This is the lower half of the grip on a robot's push handle, closed by an upper half with a rim 30 mm wide. From the middle of the bar, on the joint between the halves, the grip runs straight across, bends forward through 100 mm radii to arms 238 mm to either side, and turns inward 128 mm ahead to meet the shell 197 mm out, on faces 38 degrees off the fore-and-aft line. Inside lies a metal core, 12 mm thick and 22 mm wide, centred on the joint, which carries the 400 N handle load; a thumb control hangs underneath, 126 mm to the right, on two M4 screws 24 mm apart that thread into the core, with its 2.5 mm lead between them. Wet hands and cleaner are usual, and 1,000 are needed yearly.

Since the core takes the load, this half only has to fit the hand and not rattle. It is injection-moulded ABS, a trough 13.5 mm deep with 3 mm walls and 9 mm rounded lower edges, welded to the upper half by ultrasound. Two flat rims would spread the ultrasound over their whole 3 mm width and weld weakly and unevenly, so the weld needs an energy director. The upper half's designer is asked for it before the tools are cut: a 90-degree ridge 0.4 mm high, and so 0.8 mm wide at its foot, all along the middle of that half's rim. This rim is flat, for the ridge to melt against.

Six thin ribs stop 6.05 mm from the joint, 0.05 mm short of the core's face, so the core is held without forcing the halves apart. Between core and floor 4.5 mm stays free, enough for the thumb control's lead.

Over the control, two 8 mm bosses rise to the same height as the ribs. Its screws pass through them into the core, so they clamp solid plastic and can't pull the floor in. A third hole between them lets the lead in.

The ends are cut at 38 degrees to follow the shell.

CAD program (build123d, mm):

```python
"""Handle bottom, drawn upside down: from the brief's datum z runs down, x to the left and y ahead."""

import math
from build123d import *
from build123d.topology import SkipClean

THIN = 3
HANDLE_BAR = (30, 27)  # wide, high
HANDLE_LINE, HANDLE_MITRE = (238, 100, 128, 197), 38  # half width, corner radius, length and x of the ends, which follow the shell
THUMB_X = 126
CORE = 12
CUT, KEEP = Mode.SUBTRACT, Mode.INTERSECT
UP, DOWN, FORE, AFT, RIGHT, LEFT = (Vector(*v) for v in ((0, 0, 1), (0, 0, -1), (0, 1, 0), (0, -1, 0), (1, 0, 0), (-1, 0, 0)))
SIDES = (-1, 1)


def block(x, y, z):
    """A box between two values on each axis."""
    return Solid.make_box(abs(x[1] - x[0]), abs(y[1] - y[0]), abs(z[1] - z[0]), Plane((min(x), min(y), min(z))))


def rod(d, start, end, place=Location(), draft=0):
    """A round bar along the z axis of place, d across at start; with draft it narrows toward end."""
    plane = Plane(place * Pos(0, 0, start) * Rot(0 if end > start else 180, 0, 0))
    length = abs(end - start)
    if draft:
        return Solid.make_cone(d / 2, d / 2 - length * math.tan(math.radians(draft)), length, plane)
    return Solid.make_cylinder(d / 2, length, plane)


def outline(points):
    """A face through corners (u, v) or (u, v, radius)."""
    face = Face(Wire.make_polygon([p[:2] for p in points]))
    for u, v, radius in (p for p in points if len(p) > 2):
        face = face.fillet_2d(radius, [min(face.vertices(), key=lambda c: math.hypot(c.X - u, c.Y - v))])
    return face if face.normal_at().Z > 0 else -face


def mirrored(half):
    """Corners of a symmetric outline from those of its right half."""
    return half + [(-p[0], *p[1:]) for p in reversed(half) if p[0]]


def prism(face, plane, start, end, draft=0):
    """A face drawn on plane, extruded from start to end along the plane's normal; with draft it narrows toward end."""
    base, way = plane.offset(start) * face, plane.z_dir * (end - start)
    if not draft:
        return Solid.extrude(base, way)
    inset = abs(end - start) * math.tan(math.radians(draft))
    return Solid.make_loft([base.outer_wire(), plane.offset(end) * face.outer_wire().offset_2d(-inset, kind=Kind.INTERSECTION)], ruled=True)


def rounded(width, height, radius, u=0, v=0):
    return outline([(u + a * width / 2, v + b * height / 2, radius) for a, b in ((-1, -1), (1, -1), (1, 1), (-1, 1))])


def shelled(outer, room, side=None):
    """A moulding: its outer body less its room, as far as its parting."""
    with SkipClean(), BuildPart() as moulding:
        add(outer)
        add(room, mode=CUT)
        if side:
            add(side, mode=KEEP)
    return moulding.part


HANDLE_RIBS = [(x, 0, 1.8, 26) for x in (-100, -35, 35, 100)] + [(s * (HANDLE_LINE[0] + 8), 102, 10, 1.8) for s in SIDES]  # they steady the core, 0.05 clear of its face


def handle_half_forms(lower=False):
    side, turn, end, tip = HANDLE_LINE

    def body(inset, past):
        half, high = HANDLE_BAR[0] / 2 - inset, HANDLE_BAR[1] / 2 - inset
        with BuildPart() as bar:
            with BuildLine():
                FilletPolyline(*((s * x, y) for s in SIDES for x, y in ((tip - 20, end), (side, end), (side, 0))[::-s]), radius=[24, turn, turn, 24])
            with BuildSketch(Plane((20 - tip, end, 0), x_dir=AFT, z_dir=LEFT)):
                add(outline(mirrored([(half + 0.1, -2 - inset), (half - 0.5, high, 9 - inset)])))
            sweep()
            for s in SIDES:
                mitre = Pos(s * (tip - past), end, 0) * Rot(0, 0, 90 - s * (90 + HANDLE_MITRE)) * Rot(0, 1 if lower else 5, 0)
                add(mitre * block((-40, 0), (-26, 26), (-20, 20)), mode=CUT)
        return bar.part

    with BuildPart() as room:
        add(body(THIN, 1))
        add([prism(rounded(width, depth, 0.4, x, y), Plane.XY, 11, CORE / 2 + 0.05, 1) for x, y, width, depth in HANDLE_RIBS], mode=CUT)
        if lower:  # the thumb control's screws clamp through bosses
            add([rod(8, 11, CORE / 2 + 0.05, Pos(x - THUMB_X, 0, 0), draft=1) for x in (-12, 12)], mode=CUT)
            add([rod(4.5, 0, 20, Pos(x - THUMB_X, 0, 0)) for x in (-12, 0, 12)])
    return body(0, 0), room.part, block((-400, 400), (-100, 300), (0, 100))


result = shelled(*handle_half_forms(lower=True))  # its rim is flat: the weld's energy director belongs on the upper half, and isn't drawn here
```
